Please design the cover for the battery compartment on top of a robot's connector box. It is opened every few years to change a cell.

Datum is the middle of the compartment. The opening measures 52 x 174 mm, and the flat seat round it about 74 x 200 mm. Four M4 threads lie at ±30 and ±93 mm. A foam gasket about 12 mm wide lies on the seat. Round each screw a 2 mm spacer limits how far it is squeezed, which is 1 mm. Reckon with 0.07 N/mm² of push from the foam; it should keep most of its squeeze midway between the screws.

The hall is dusty and splashed, and the cover is in plain view. We build 300 robots a year with one each.

Only the foam loads this cover, but the screws stand 186 mm apart along it, so stiffness sets the thickness. One long side of the gasket pushes with 12 × 186 × 0.07 = 156 N. Half the cover's width, 37 mm, then bows 0.3 mm at 4 mm thick. At 3 mm the same load would bow it about 0.75 mm, which is too near the 1 mm of squeeze. So it is 4 mm.

A flat steel plate, cut by laser, needs no tool and no bends. Powder coat keeps rust off. The outline is 74 x 200 mm with 6 mm corners, and covers the seat. Four 4.5 mm holes pass the M4 screws.

CAD program (build123d, mm):

```python
"""Lid. The middle of the compartment lies at x = 243, y = 0, and the cover's underside at z = 0."""

import math
from collections import namedtuple
from build123d import *

STOCK = 2.5
LEAD_IN, RING_LEAD_IN = 0.8, 0.5  # chamfer at the mouth of every seat, and under an O-ring
PITCH = {3: 0.5, 4: 0.7, 5: 0.8, 6: 1, 8: 1.25, 10: 1.5, 12: 1.75}
CLEAR = {3: 3.4, 4: 4.5, 5: 5.5, 6: 6.6, 8: 9, 10: 11, 12: 13.5}
POINT, TWIST_POINT = math.tan(math.radians(20)), math.tan(math.radians(31))  # the cones of a 140 degree carbide drill and a 118 degree twist drill
Reducer = namedtuple("Reducer", "label ratio seat od spigot body pcd count screw flange back front out carrier bore out_screw out_r spread dowel dowel_r dowel_at pinion spur gear_w grams")
J1_GEAR = Reducer("cycloidal reducer size 80, 81 to 1, 784 N m", 81, 70, 190, 160, 160, 175, 16, 8, 20, 24, 44, 50, 140, 38, 12, 52, 26, (10, 30), 56, (-52, 52), 24, 48, 10, 9300)
J1_MOTOR_Z = 222
J1_SEAT = J1_MOTOR_Z - J1_GEAR.seat
J1_OUT = J1_SEAT - J1_GEAR.out
CARRIER_PILOT = 5  # how deep a carrier sits in its link
LOOP_R, COMB_ANGLE, COMB_SCREWS = 131, -30, 38  # the rolling loop round the waist, and the clamps at both its ends
WAY = {"+X": (1, 0, 0), "-X": (-1, 0, 0), "+Y": (0, 1, 0), "-Y": (0, -1, 0), "+Z": (0, 0, 1), "-Z": (0, 0, -1)}
Round = namedtuple("Round", "x y r")
Cut = namedtuple("Cut", "kind side level at size depth cored pitch turn", defaults=(0, None, Pos()))
CENTRE = [(0, 0)]


def polar(r, angle, centre=(0, 0)):
    return centre[0] + r * math.cos(math.radians(angle)), centre[1] + r * math.sin(math.radians(angle))


def ring(r, count, start=None, centre=(0, 0)):
    return [polar(r, (180 / count if start is None else start) + 360 * k / count, centre) for k in range(count)]


def grid(us, vs):
    return [(u, v) for u in us for v in vs]


def carrier_holes(gear, turn=90):
    """Two groups of three, between the reducer's crankshafts."""
    return [polar(gear.out_r, turn + half + k * gear.spread) for half in (0, 180) for k in (-1, 0, 1)]


def point(side, level, at):
    return {"X": (level, *at), "Y": (at[0], level, at[1]), "Z": (*at, level)}[side[1]]


def facing(side, level, at=(0, 0)):
    """A plane that looks to that side."""
    return Plane(point(side, level, at), x_dir=(0, 1, 0) if side[1] == "X" else (1, 0, 0), z_dir=WAY[side])


def level_of(side, level, out):
    """The level that lies so far out from another."""
    return level + out * (1 if side[0] == "+" else -1)


def outline(*stops):
    """A face whose rim runs anticlockwise past corners (x, y) or (x, y, radius), and round the outside of circles Round(x, y, r)."""
    sizes = [s.r if isinstance(s, Round) else 0 for s in stops]
    runs = []
    for k, stop in enumerate(stops):
        nxt = (k + 1) % len(stops)
        a, b = Vector(*stop[:2]), Vector(*stops[nxt][:2])
        way = (b - a).normalized().rotate(Axis.Z, math.degrees(math.asin((sizes[k] - sizes[nxt]) / (b - a).length)))
        right = Vector(way.Y, -way.X)
        runs.append([a + right * sizes[k], b + right * sizes[nxt], way])
    for k, stop in enumerate(stops):
        if len(stop) == 3 and not sizes[k]:
            back = stop[2] * math.tan(math.radians(runs[k - 1][2].get_angle(runs[k][2])) / 2)
            runs[k - 1][1] -= runs[k - 1][2] * back
            runs[k][0] += runs[k][2] * back
    edges = []
    for (_, last, way), (a, b, _) in zip(runs[-1:] + runs[:-1], runs):
        if (a - last).length > 1e-6:
            edges.append(Edge.make_tangent_arc(last, way, a))
        edges.append(Edge.make_line(a, b))
    face = Face(Wire(edges))
    return face if face.normal_at().Z > 0 else -face


def panel(u0, u1, v0, v1, r=0):
    return outline(*[(u, v, r) if r else (u, v) for u, v in ((u0, v0), (u1, v0), (u1, v1), (u0, v1))])


def slab(face, axis, start, end, draft=0, edge=0):
    """A face, drawn in the other two axes, extruded along an axis; it narrows by the draft, and its far edge may be rounded."""
    way = Vector(0, 0, abs(end - start))
    solid = Solid.extrude_taper(face, way, draft) if draft else Solid.extrude(face, way)
    if edge:
        solid = solid.fillet(edge, solid.faces().sort_by(Axis.Z)[-1].edges())
    if (end > start) == (axis == "Y"):
        solid = solid.mirror(Plane.XY)
    return facing("-Y" if axis == "Y" else "+" + axis, start).location * solid


def spun(section, axis="Z", at=(0, 0)):
    """A section of (radius, level) corners revolved about an axis."""
    return facing("+" + axis, 0, at).location * Solid.revolve(Plane.XZ * outline(*section), 360, Axis.Z)


def rod(r, axis, start, end, at=(0, 0)):
    return Solid.make_cylinder(r, abs(end - start), facing("+" + axis, min(start, end), at))


def tube(bore, outside, start, end):
    return spun([(bore / 2, start), (outside / 2, start), (outside / 2, end), (bore / 2, end)])


def tap_drill(cut):
    return round(cut.size - (cut.pitch or PITCH[cut.size]) + 0.01, 1)


def drilled_depth(cut):
    """A blind tapped or reamed hole is drilled on past its end."""
    return cut.depth + (2.5 * (cut.pitch or PITCH[cut.size]) if cut.kind == "tap" else 0.6 * (cut.kind == "ream"))


def cutter(cut):
    """What one machined feature takes away, with its mouth on z = 0."""
    if cut.kind in ("face", "back face") and isinstance(cut.size, tuple):
        length, width, angle = cut.size
        return slab(panel(-length / 2, length / 2, -width / 2, width / 2, 10), "Z", 0, cut.depth).rotate(Axis.Z, angle)
    r, deep, over = cut.size / 2, drilled_depth(cut), 0.5
    if cut.kind in ("face", "back face"):
        return tube(cut.cored - 2, cut.size, 0, cut.depth) if cut.cored else rod(r, "Z", 0, cut.depth)
    if cut.kind == "step":
        return tube(cut.size, cut.size + 40, -deep, over)
    if cut.kind == "seat":
        return spun([(0, -deep), (r, -deep), (r, -LEAD_IN), (r + LEAD_IN, 0), (0, 0)])
    if cut.kind == "chamfer":
        return spun([(0, -deep), (r, -deep), (r + deep, 0), (0, 0)])
    if cut.kind in ("ring", "back ring"):
        bore = cut.cored / 2
        return spun([(0, -deep - RING_LEAD_IN), (bore, -deep - RING_LEAD_IN), (bore + RING_LEAD_IN, -deep), (r, -deep), (r, 0), (0, 0)])
    if cut.kind in ("drill", "twist drill"):
        return spun([(0, -deep - r * (POINT if cut.kind == "drill" else TWIST_POINT)), (r, -deep), (r, over), (0, over)])
    if cut.kind in ("tap", "ream"):
        core = tap_drill(cut) / 2 if cut.kind == "tap" else r - 0.1
        return spun([(0, -deep - core * POINT), (core, -deep), (core, -cut.depth), (r, -cut.depth), (r, over), (0, over)])
    return rod(r, "Z", -deep, 0 if cut.kind in ("pocket", "groove") else over)


def places(cut, out=0):
    """Where each hole of a feature lies, so far out from its mouth."""
    return [cut.turn * facing(cut.side, level_of(cut.side, cut.level, out), at).location for at in cut.at]


def machine(*lots):
    for cuts in filter(None, lots):
        add([place * cutter(cut) for cut in cuts.values() for place in places(cut)], mode=Mode.SUBTRACT)


def dowel_cut(gear, side, level, turn, centre=(0, 0)):
    """The blind holes for a carrier's dowels."""
    return Cut("ream", side, level, [polar(gear.dowel_r, turn + angle, centre) for angle in gear.dowel_at], gear.dowel[0], gear.dowel[1] / 2 + 0.5)


DRUM_TOP_R = 174
DRUM_INSIDE_R = 163
DRUM_TOP = 170
BASE_FLOOR = 13
DUST_SEAL_D = 335
DUST_SEAL_Z = 163
FOOT_SQUARE = 344
FOOT_H = 26
FOOT_HOLE = 18
FOOT_OUT = FOOT_SQUARE / math.sqrt(2)
LID_X, LID_HALF, LID_Z = (206, 280), 100, 153.5
SHELF_Z = 120  # floor of the battery compartment
BACK_X, BACK_HALF, BACK_Z = 289, 99, (7, 127)  # the connector plate's seat
PEDESTAL_R = 82
PEDESTAL_PLATE = 24
DRAIN_X = -191
DRAIN_Z = 14
DRAIN_RISER_X = -55
STOP_X, STOP_Z, STOP_SIZE, STOP_SCREW_Y, STOP_DOWEL_Y, STOP_DOWEL = 190, 129, (20, 100, 40), 39, 22, (10, 30)  # waist stop block
FLOOR_DOWELS = ring(200, 2, 45)  # put the robot back on its place after a repair
SOLE_RELIEF = (180, 100, 0.8)
BOARD_AT = (243, -18)
BOARD_HOLES = (34, 108)
LEAD_HOLE = (243, 66)
LID_MIDDLE = (sum(LID_X) / 2, 0)
COMB_HOLES = [polar(LOOP_R + way * COMB_SCREWS / 2, COMB_ANGLE) for way in (-1, 1)]
BASE_EARTH = (140, 40)  # the earth screw on the floor
BASE_CUTS = {
    "sole": Cut("face", "-Z", 0, [(45, 0)], (510, 420, 0), STOCK + 0.5),
    "sole reliefs": Cut("face", "-Z", SOLE_RELIEF[2], grid([0], [way * (PEDESTAL_R + 2 + SOLE_RELIEF[1] / 2) for way in (-1, 1)]), (*SOLE_RELIEF[:2], 0), SOLE_RELIEF[2]),
    "floor dowels": Cut("ream", "-Z", 0, FLOOR_DOWELS, 12, 14),
    "carrier screw faces": Cut("face", "-Z", J1_OUT - PEDESTAL_PLATE, carrier_holes(J1_GEAR), 22, STOCK + 0.5),
    "clamp screws": Cut("tap through", "-Z", 0, COMB_HOLES, 5, BASE_FLOOR + 0.5),
    "earth screw": Cut("tap through", "-Z", 0, [BASE_EARTH], 6, BASE_FLOOR + 0.5),
    "anchor holes": Cut("drill", "-Z", 0, ring(FOOT_OUT, 4), FOOT_HOLE, FOOT_H + 1),
    "drum top": Cut("face", "+Z", DRUM_TOP, CENTRE, 2 * DRUM_TOP_R + 4, STOCK + 0.5, 2 * DRUM_INSIDE_R),
    "dust seal seat": Cut("step", "+Z", DRUM_TOP, CENTRE, DUST_SEAL_D, DRUM_TOP - DUST_SEAL_Z),
    "pedestal top": Cut("face", "+Z", J1_OUT + CARRIER_PILOT, CENTRE, 2 * PEDESTAL_R + 4, STOCK + 0.5),
    "carrier seat": Cut("seat", "+Z", J1_OUT + CARRIER_PILOT, CENTRE, J1_GEAR.carrier, CARRIER_PILOT),
    "pinion room": Cut("pocket", "+Z", J1_OUT, CENTRE, 30, 6),
    "carrier screws": Cut("drill", "+Z", J1_OUT, carrier_holes(J1_GEAR), CLEAR[12], PEDESTAL_PLATE + 1),
    "carrier dowels": dowel_cut(J1_GEAR, "+Z", J1_OUT, -90),
    "drain riser": Cut("drill", "+Z", J1_OUT, [(DRAIN_RISER_X, 0)], 9, J1_OUT - DRAIN_Z),
    "foot faces": Cut("face", "+Z", FOOT_H - 2, ring(FOOT_OUT, 4), 34, 5),
    "lid face": Cut("face", "+Z", LID_Z, [LID_MIDDLE], (LID_X[1] - LID_X[0] + 8, 2 * LID_HALF + 8, 0), STOCK + 0.5),
    "lid screws": Cut("tap", "+Z", LID_Z, grid((LID_X[0] + 7, LID_X[1] - 7), (7 - LID_HALF, LID_HALF - 7)), 4, 10),
    "board faces": Cut("face", "+Z", SHELF_Z + 2, grid(*[(c - p / 2, c + p / 2) for c, p in zip(BOARD_AT, BOARD_HOLES)]), 14, STOCK + 0.5),
    "board posts": Cut("tap", "+Z", SHELF_Z + 2, grid(*[(c - p / 2, c + p / 2) for c, p in zip(BOARD_AT, BOARD_HOLES)]), 3, 7),
    "gland face": Cut("face", "+Z", SHELF_Z + 2, [LEAD_HOLE], 22, STOCK + 0.5),
    "gland": Cut("tap through", "+Z", SHELF_Z + 2, [LEAD_HOLE], 12, 20, pitch=1.5),
    "stop face": Cut("face", "+Z", STOP_Z, [(STOP_X, 0)], (STOP_SIZE[0] + 4, STOP_SIZE[1] + 20, 0), STOCK + 0.5),
    "stop screws": Cut("tap", "+Z", STOP_Z, grid([STOP_X], (-STOP_SCREW_Y, STOP_SCREW_Y)), 8, 18),
    "stop dowels": Cut("ream", "+Z", STOP_Z, grid([STOP_X], (-STOP_DOWEL_Y, STOP_DOWEL_Y)), STOP_DOWEL[0] - 0.02, STOP_DOWEL[1] / 2 + 0.5),  # P7
    "back face": Cut("face", "+X", BACK_X, [(0, sum(BACK_Z) / 2)], (2 * BACK_HALF + 10, BACK_Z[1] - BACK_Z[0] + 10, 0), STOCK + 0.5),
    "back screws": Cut("tap", "+X", BACK_X, grid((7 - BACK_HALF, 0, BACK_HALF - 7), (BACK_Z[0] + 7, BACK_Z[1] - 7)), 5, 10),
    "drain face": Cut("face", "-X", DRAIN_X, [(0, DRAIN_Z - 3)], (44, 44, 0), STOCK + 0.5),
    "drain": Cut("twist drill", "-X", DRAIN_X, [(0, DRAIN_Z)], 12.5, DRAIN_RISER_X - DRAIN_X + 2),
    "drain plug": Cut("tap", "-X", DRAIN_X, [(0, DRAIN_Z)], 14, 15, pitch=1.5),
}
LID_T = 4


def with_holes(face, *groups):
    """A plate's outline less its holes, given as (diameter, places)."""
    with BuildSketch() as sketch:
        add(face)
        for d, spots in groups:
            with Locations(*spots):
                Circle(d / 2, mode=Mode.SUBTRACT)
    return sketch.sketch.face()


def lid_outline(holes=CLEAR[4]):
    return with_holes(panel(*LID_X, -LID_HALF, LID_HALF, 6), (holes, BASE_CUTS["lid screws"].at))


face = lid_outline()
thickness = LID_T
cuts = None

with BuildPart() as piece:
    extrude(face, thickness, dir=(0, 0, 1))
    machine(cuts)

result = piece.part
```
